A test station's cabinet takes its mains and network leads through a strip low on its rear. This part closes that strip and holds both sockets. Sizes are in mm, seen from the rear; the datum is the middle of the lower frame rail's top.

- Posts to either side: 40 square with 4 corner radii, inner faces 1,114.6 apart.
- Mains inlet at 480 right, 45 up: body 27.1 × 19.6, two M3 screws 40 apart on a level line.
- Network socket at 300 left, 45 up: body 23.6 round, M3 screws at 9.5 left, 12 up and 9.5 right, 12 down from its middle.
- Doors above begin 93 up.
- Free depth inside: 50.
- Plugs are pushed in and pulled by hand.
- The panel must be reliably earthed to the steel frame.
- Indoor use; 40 a year.

The strip is long and low, and the sockets sit at its half height, where a plug would push a plain sheet inward. I make it from 1.5 mm steel, laser-cut, so that both sockets' odd outlines cost nothing extra. The lower edge is welded to the rail and the ends to the posts, which also earths the panel without a strap. The upper edge is the only free one. It gets a 20 mm flange folded inward, well inside the 50 mm of free depth.

The panel is 90 mm high, which leaves 3 mm under the doors. The full 1,114.6 mm between the posts would leave no play, and a welded frame can come out a millimetre narrow, so the panel might not go in. I therefore make it 1,112.6 mm wide, 1 mm short at each end, which the welds fill. It has to sit at least 4 mm in from the posts' rear faces, so that its ends meet flat tube and not the corner radii. The M3 screws pass through 3.4 mm holes. Powder coat follows welding.

The part in build123d (millimetres):

```python
"""Inlet panel, seen from the rear: x runs right, y up and z outward.
The origin is on the outer face, at half height: 45 above the rail's top.
MAINS_X and LAN_X are counted to the left, so their signs are turned below."""

from build123d import *

THIN = 1.2
SKIN = 1.5
TUBE = 40
CLEAR = {3: 3.4, 4: 4.5, 5: 5.5, 6: 6.6, 8: 9}  # ISO 273, medium
WIDTH = 1200
FRAME_X = WIDTH / 2 - SKIN - THIN
CROSS_L = 2 * (FRAME_X - TUBE)
FLANGE = 20
SOCKET_HOLE = 24
SOCKET_SCREWS = ((-9.5, 12), (9.5, -12))
INLET_W = CROSS_L - 2  # 1 of play at each post, which the welds fill
INLET_H = 90
MAINS_X, LAN_X = -480, 300
MAINS_CUT = (27.5, 20)
MAINS_SCREWS = 40
Y = Vector(0, 1, 0)
Z = Vector(0, 0, 1)
CUT = Mode.SUBTRACT
SIDES = (-1, 1)


def pair(span):
    """Two points on x, about the origin."""
    return [(side * span / 2, 0) for side in SIDES]


def bend_section(plane, t):
    with BuildSketch(plane) as section:
        with Locations((-2 * t, 2 * t)):
            Circle(2 * t)
            Circle(t, mode=CUT)
            Rectangle(2 * t, 2 * t, align=(Align.MIN, Align.MAX), mode=Mode.INTERSECT)
    return section.sketch


def leg_section(plane, t, height):
    with BuildSketch(plane) as section:
        with Locations((0, 2 * t)):
            Rectangle(t, height - 2 * t, align=(Align.MAX, Align.MIN))
    return section.sketch


def flange(at, out, length, height, t, toward=-Z, closed=False):
    """A square bend and its leg. at: the middle of the outer corner, 2 t beyond the web's edge.
    closed: the leg runs on to meet its neighbours."""
    plane = Plane(at, x_dir=out, z_dir=out.cross(toward))
    extrude(bend_section(plane, t), length / 2, both=True)
    extrude(leg_section(plane, t, height), length / 2 + (t - 0.2) * closed, both=True)


with BuildPart() as panel:
    with BuildSketch():
        with Locations((0, -SKIN)):
            Rectangle(INLET_W, INLET_H - 2 * SKIN)
        with Locations((-MAINS_X, 0)):
            RectangleRounded(*MAINS_CUT, 2, mode=CUT)
    extrude(amount=-SKIN)
    flange((0, INLET_H / 2, 0), Y, INLET_W, FLANGE, SKIN)
    with Locations((-LAN_X, 0)):
        Hole(SOCKET_HOLE / 2)
    for x, screws in ((MAINS_X, pair(MAINS_SCREWS)), (LAN_X, SOCKET_SCREWS)):
        with Locations((-x, 0)), Locations(*screws):
            Hole(CLEAR[3] / 2)

result = panel.part
```
